Design the moving platform of a desktop teaching robot. It hangs level on six struts and carries a tool of 50 g. One is needed a year, for a dry classroom.

Measured from its centre, at mid-thickness:
- It holds six 6.35 mm steel balls in three pairs, 120° apart. Each pair sits 27 mm out, with its balls 13.5 mm to either side.
- A strut's fork grips each ball from the inner and outer sides. Its inner prong is 3.6 mm thick, reaches 8 mm inward from the ball's centre and passes right through the platform's plane. Struts lean up to 40° sideways.
- A strut lets go of its ball at about 13 N. The ball must stay in the platform.
- A tool body up to 25 mm across passes through the middle.
- At the lowest position the robot's base is 3.8 mm below the centre.

Everything here lies in one plane, so a flat plate does it: solid ABS, 3.6 mm thick, printed flat in fine layers to keep the ball seats round. At the lowest position its underside is 2 mm above the base.

The struts take the inner and outer sides of each ball, which leaves left and right for the platform's jaws. They reach 2 mm past the ball's centre and sit 0.05 mm a side too close, so they hold it without play. A lip another 0.15 mm in should keep the ball to about 29 N, an estimate to be tested, well above the strut's 13 N.

Behind each ball an 11 mm opening lets the inner prong through, and the jaws fall away at 25° so that a strut can lean.

The middle opening is 29 mm, which leaves 4.7 mm of plate to those ball openings. Six 2.5 mm holes on a 43 mm circle can take a tool's screws.

The model, in build123d:

```python
"""Effector."""

from math import radians, sqrt, tan
from build123d import *

leg_angles = (90, 210, 330)
pair_spacing = 27
wrist_radius = 27
ball_d = 6.35
jaw_gap = 5.1
jaw_reach = 2  # past the ball's centre
jaw_corner_r = 1
jaw_flare = 25  # degrees at which the jaws fall away from the ball, so that a strut can lean
jaw_grip, jaw_catch = 0.05, 0.15  # a side
keyhole_d, keyhole_back = 11, 6.3
lip_land, lip_lead = 0.3, 20  # a socket's lip, and the degrees at which its mouth opens
effector_t = 3.6
station_w = 50
opening_d = 29
tool_hole_d, tool_hole_radius, tool_hole_count = 2.5, 21.5, 6
sides = (1, -1)
wrist_balls = [(wrist_radius, side * pair_spacing / 2, 0) for side in sides]
legs = [Rot(0, 0, angle) for angle in leg_angles]


def both_sides(half):
    """The corners of an outline that is symmetric about the x axis."""
    return [(x, -y) for x, y in half] + half[::-1]


def socket(grip, catch):
    """Two spherical cups that face each other along y, each drawn in by the grip.
    The ball comes in from +x, through a funnel and over a lip that stands in by the catch."""
    lip_r = ball_d / 2 - catch
    lip_end = sqrt((ball_d / 2) ** 2 - lip_r**2) + lip_land
    with BuildPart() as seat:
        with BuildSketch():
            Circle(ball_d / 2)
            Polygon((0, 0), (lip_end + lip_r, 0), (lip_end + lip_r, lip_r * (1 + tan(radians(lip_lead)))), (lip_end, lip_r), (0, lip_r), align=None)
            split(bisect_by=Plane.XZ, keep=Keep.BOTTOM)
        revolve(axis=Axis.X)
    with BuildPart() as cups:
        with Locations((0, -grip)):
            add(seat.part)
        split(bisect_by=Plane.XZ, keep=Keep.BOTTOM)
        mirror(about=Plane.XZ)
    return cups.part


def keyhole():
    """The room for a ball and a strut's prong. It opens toward +x."""
    flare_from = sqrt(ball_d**2 - jaw_gap**2) / 2
    flare_to = keyhole_back - 1
    flare_y = jaw_gap / 2 + (flare_to - flare_from) * tan(radians(jaw_flare))
    with BuildPart() as room:
        with BuildSketch():
            Polygon(*both_sides([(0, jaw_gap / 2), (flare_from, jaw_gap / 2), (flare_to, flare_y)]), align=None)
        revolve(axis=Axis.Y)
        with Locations((-keyhole_back, 0)):
            Cylinder(keyhole_d / 2, keyhole_d)
        add(socket(jaw_grip, jaw_catch))
    return room.part


with BuildPart() as effector:
    with BuildSketch() as ring:
        with Locations(legs):
            Rectangle(wrist_radius + jaw_reach, station_w, align=(Align.MIN, Align.CENTER))
        fillet(ring.vertices().sort_by_distance((0, 0, 0))[-6:], jaw_corner_r)
        Circle(opening_d / 2, mode=Mode.SUBTRACT)
        with PolarLocations(tool_hole_radius, tool_hole_count, leg_angles[0]):
            Circle(tool_hole_d / 2, mode=Mode.SUBTRACT)
    extrude(amount=effector_t / 2, both=True)
    with Locations(legs), Locations(wrist_balls):
        add(keyhole(), mode=Mode.SUBTRACT)

result = effector.part
```
